A mast with a satellite receiver stands on one of a drone's hollow arm sockets. The socket is thin sheet and cannot hold a thread, so a two-part ring clasps it. Design the upper half. Datum: the arm's axis, at the mast.

- Socket outside: an oval 68.4 wide and 53.8 high 13 mm inboard of the mast; 62.1 and 50.6 the same distance outboard.
- Lower half: its ears end 0.5 below the axis, with M2.5 threads 39.1 to each side. Screws are M2.5 x 10.
- Mast: a 15 mm shoulder that seats 36 above the axis; below it an M10 x 1 foot to 8.8 deep, then a tail of 8.4 to 13 deep.
- The cable goes down through a 9 mm hole in the socket, which must stay dry.
- Mast and receiver weigh under 0.2 kg, centred some 80 above the seat.
- 200 a year, outdoors.

An M10 thread needs solid metal under the mast, so this half is milled from 6061-T6, then drilled and tapped.

It is 26 long along the arm. The seat follows the socket's taper with 0.2 to spare, filled with sealant, which keeps water away from the cable hole and evens out the sheet. As the socket narrows outward, the ring can slide only 1.7 inward, but nothing stops it outward. The mast's tail sets its place, as it enters the 9 mm hole with 0.3 to spare all round: the mast is screwed in as a gauge before the ring's screws are tightened and the sealant sets.

In the middle a boss, 17 wide, rises to 36 above the axis. It gives the mast's 15 mm shoulder a full seat, and leaves 3.5 of metal each side of the M10 x 1 thread. The hole runs right through for tail and cable. The mast's foot goes in with medium threadlocker, which also keeps rain from creeping down the thread.

At each side an ear 5 thick has a 2.9 hole for M2.5. The ears end 0.5 above the axis, so 1 mm stays open between the halves and the screws clamp the socket, not each other. A raised bead runs round the outside.

The model, in FreeCAD:

```python
"""Mast ring top."""

import math

import FreeCAD as App
import Part
from FreeCAD import Vector

NOSE_R = 23.25
SOCKET_ROWS = [(160, 47, 33.5), (305, 29.5, 24.5), (323, NOSE_R, NOSE_R)]  # station, half width, half height
MAST_STATION = 279
RING_W = 26
RING_WALL = 2
BEAD_W = 8
BEAD_H = 2.5
EAR_REACH, EAR_T, EAR_SCREW, RING_SPLIT = 9, 5, 6.5, 0.5
RING_BED = 0.2  # sealant between ring and socket
MAST_FOOT = 36
MAST_THREAD = 10


def socket_oval(station):
    """Half width and half height of an arm socket's outside."""
    (s0, a0, b0), (s1, a1, b1) = SOCKET_ROWS[:2]
    t = (station - s0) / (s1 - s0)
    return a0 + (a1 - a0) * t, b0 + (b1 - b0) * t


def ellipse(x, wide, high):
    """An upright ellipse across the arm at x."""
    return Part.Ellipse(Vector(x, wide, 0), Vector(x, 0, high), Vector(x, 0, 0))


def ring_outline(station, boss):
    """The upper ring half seen along the arm, before its seat is cut. boss: height, width."""
    x = -RING_W / 2
    wide, high = socket_oval(station - RING_W / 2)
    wide, high = wide + RING_WALL - 0.5, high + RING_WALL
    ear = socket_oval(station)[0] + EAR_REACH
    ear_top = RING_SPLIT + EAR_T
    tip, half = boss[0], boss[1] / 2

    # the oval shows between the ears and the boss
    oval = ellipse(x, wide, high)
    low = math.asin(ear_top / high)
    up = math.acos(half / wide)
    ear_y = wide * math.cos(low)
    boss_z = high * math.sin(up)

    def path(*points):
        return Part.makePolygon([Vector(x, y, z) for y, z in points]).Edges

    edges = path((-ear_y, ear_top), (-ear, ear_top), (-ear, RING_SPLIT),
                 (ear, RING_SPLIT), (ear, ear_top), (ear_y, ear_top))
    edges.append(Part.ArcOfEllipse(oval, low, up).toShape())
    edges += path((half, boss_z), (half, tip), (-half, tip), (-half, boss_z))
    edges.append(Part.ArcOfEllipse(oval, math.pi - up, math.pi - low).toShape())
    return Part.Face(Part.Wire(edges))


def ring_blank(station, boss):
    wide, high = socket_oval(station - RING_W / 2)
    sections = []
    for x, rise in ((-BEAD_W * 0.8, -0.3), (-BEAD_W / 2, BEAD_H * 0.6), (0, BEAD_H), (BEAD_W / 2, BEAD_H * 0.6), (BEAD_W * 0.8, -0.3)):
        sections.append(Part.Wire(ellipse(x, wide + RING_WALL - 1, high + RING_WALL + rise).toShape()))
    bead = Part.makeLoft(sections, True, False)
    bead = bead.common(Part.makeBox(100, 200, 100, Vector(-50, -100, RING_SPLIT)))

    ring = ring_outline(station, boss).extrude(Vector(RING_W, 0, 0))
    ring = ring.fuse(bead).removeSplitter()

    sections = []
    for x in (-RING_W, RING_W):
        sections.append(Part.Wire(ellipse(x, *(v + RING_BED for v in socket_oval(station + x))).toShape()))
    seat = Part.makeLoft(sections, True, False)
    return ring.cut(seat)


def ear_holes(station):
    return [Vector(0, s * (socket_oval(station)[0] + EAR_SCREW), 0) for s in (1, -1)]


MAST_BOSS = (MAST_FOOT, 17)

half = ring_blank(MAST_STATION, MAST_BOSS)
for place in ear_holes(MAST_STATION):
    half = half.cut(Part.makeCylinder(1.45, MAST_FOOT + 1, place))
half = half.cut(Part.makeCylinder(MAST_THREAD / 2, MAST_FOOT + 1))

result = half.removeSplitter()
Part.show(result)
```
